Design the foot by which the front right corner of a car's battery pack is bolted to a cross member. Positions are from the axis of its locating pin, heights from the top of the bracket that carries it.

- Bracket: a flat steel lip, from 1 mm left of the pin to 76 mm right of it, and 11 to 27 mm behind it. The foot lies on it and is joined to it.
- Pin: steel, 10 mm, pointing down. It finds a hole in the cross member and sets the pack's position; the bolt must not.
- Rubber buffer round the pin, under the foot: 15 mm across, and 25 mm from 2.7 mm below the bracket's top.
- Bolt: M8, 39 mm right of the pin and 5.5 mm in front of it, into a raised boss.
- Load at the bolt: a quarter of the 25 kg pack, 61 N at rest, plus road shocks.
- Yearly number: 200,000.

Pin and bolt have different jobs here. The pin's hole is 10.2 mm, a close fit for a 10 mm pin that is then welded in. The bolt's hole is 11 mm, which leaves an M8 bolt 1.5 mm all round, so it can't pull the pack off its pins. The bolt's head sets the limit. An M8 flange is 17 mm across: centred, it overlaps the edge by 3 mm, and with the bolt right over to one side it still overlaps the far edge by 1.5 mm. Over a 14 mm hole it would overlap by only 1.5 mm when centred, and could miss the far edge by 1.5 mm. A wide washer would ride up on the beads, which begin 11 mm from the bolt's axis.

The foot is a shallow pan, pressed from 2.28 mm S355. Three sides are turned down to stiffen it; the rear stays open, so that it lies flat on the bracket. The rim ends 5 mm below the top face. Any deeper, it would meet the buffer's 25 mm shoulder, which reaches under it.

Bending is greatest where the bracket's lip ends, 16.5 mm behind the bolt. Two beads, 15 x 24 mm and 1.8 mm high, cross that line. Even without them the stress at rest is low: 61 N x 16.5 mm / (94 x 2.28² / 6 mm³) = 12 MPa. The margin is for road shocks.

The part in FreeCAD (millimetres):

```python
"""Right foot, in the pack's coordinates: the pin's axis is at x = 246, y = -188, the bracket's top at z = 87.72, and the front faces -y."""

import math
import FreeCAD as App
import Part
from FreeCAD import Vector

FOOT_T = 2.28
PAD_FLANK = 68
FOOT_TOP = 90
FOOT_RIM = 5
FOOT_HOLE = 11
FOOT_BACK = -141
FOOT_FRONT = -216
PIN_D = 10
PIN_HOLE = PIN_D + 0.2
RIGHT_FOOT = {"rim": [(239, -166, 8), (232, -178, 12), (232, -202, 13), (256, -202, 5), (263, -210, 8), (279, -210, 8), (286, -206, 6), (292, -208, 8),
                      (304, -208, 9), (311, -188, 6), (327, -188, 7)],
              "beads": [(268, -181, 15, 24, 7, 1.8), (297, -174, 15, 24, 7, 1.8)], "pin": (246, -188), "hole": (285, -193.5),
              "back": [(228, -159), (262, -159, 7), (268, -165, 5), (288, -165, 5), (294, -160, 7), (330, -160)]}


def neighbours(points):
    """Each corner of a closed outline, between the one before and the one after."""
    return zip([points[-1], *points], points, [*points[1:], points[0]])


def outline(points, z):
    """A closed wire at height z through corners (u, v) or (u, v, radius)."""
    corners = []
    for before, here, after in neighbours(points):
        p = Vector(here[0], here[1], z)
        if len(here) == 2:
            corners.append([p])
            continue
        a = (Vector(before[0], before[1], z) - p).normalize()
        b = (Vector(after[0], after[1], z) - p).normalize()
        half = a.getAngle(b) / 2
        back = here[2] / math.tan(half)
        middle = p + (a + b).normalize() * (here[2] / math.sin(half) - here[2])
        corners.append([p + a * back, middle, p + b * back])
    edges = []
    for corner, following in zip(corners, [*corners[1:], corners[0]]):
        if len(corner) == 3:
            edges.append(Part.Arc(*corner).toShape())
        edges.append(Part.LineSegment(corner[-1], following[0]).toShape())
    return Part.Wire(edges)


def box(u0, u1, v0, v1, radius):
    return [(u, v, radius) for u, v in ((u0, v0), (u1, v0), (u1, v1), (u0, v1))]


def about(u, v, width, length, radius):
    return box(u - width / 2, u + width / 2, v - length / 2, v + length / 2, radius)


def inset(points, distance):
    """A closed counterclockwise outline of rounded corners moved inward, its bends concentric."""
    out = []
    for before, here, after in neighbours(points):
        a = Vector(here[0] - before[0], here[1] - before[1], 0).normalize()
        b = Vector(after[0] - here[0], after[1] - here[1], 0).normalize()
        p = Vector(here[0], here[1], 0) + Vector(-a.y - b.y, a.x + b.x, 0) * (distance / (1 + a.dot(b)))
        out.append((p.x, p.y, here[2] - distance * math.copysign(1, a.cross(b).z)))
    return out


def prism(points, z, height):
    return Part.Face(outline(points, z)).extrude(Vector(0, 0, height))


def round_top(shape, top, radius):
    """Fillet the edges that lie at height top."""
    return shape.makeFillet(radius, [e for e in shape.Edges if abs(e.CenterOfMass.z - top) < 0.001])


def pad(sizes, depth):
    """A shallow pad (u, v, width, length, corner, height), pressed out of the foot's top: its metal, or with a depth the hollow behind it."""
    *plan, height = sizes
    bottom = FOOT_TOP - depth
    base = inset(about(*plan), depth / 5)
    crown = inset(base, height * math.tan(math.radians(PAD_FLANK)))
    form = Part.makeLoft([outline(base, bottom), outline(crown, bottom + height)], True, True)
    return round_top(form, bottom + height, 2 * FOOT_T - depth)


def foot_form(rim, beads, depth=0):
    """What lies under a mounting foot's top face, or with a depth under its underside: a turned-down rim on three sides, and two beads."""
    bottom, top = FOOT_TOP - 2 * FOOT_RIM, FOOT_TOP - depth
    points = inset([(rim[0][0], FOOT_BACK, 8), *rim, (rim[-1][0], FOOT_BACK, 8)], depth)
    form = round_top(prism(points, bottom, top - bottom), top, 2 * FOOT_T - depth)
    return form.multiFuse([pad(bead, depth) for bead in beads]).removeSplitter()


def foot(rim, beads, back, pin, hole):
    pan = foot_form(rim, beads).cut(foot_form(rim, beads, FOOT_T))
    trim = [*back, (back[-1][0], FOOT_FRONT), (back[0][0], FOOT_FRONT)]
    pan = pan.common(prism(trim, FOOT_TOP - FOOT_RIM, 2 * FOOT_RIM))
    for place, diameter in ((pin, PIN_HOLE), (hole, FOOT_HOLE)):
        pan = pan.cut(Part.makeCylinder(diameter / 2, 2 * FOOT_RIM, Vector(*place, FOOT_TOP - FOOT_RIM)))
    return pan


result = foot(**RIGHT_FOOT)
Part.show(result)
```
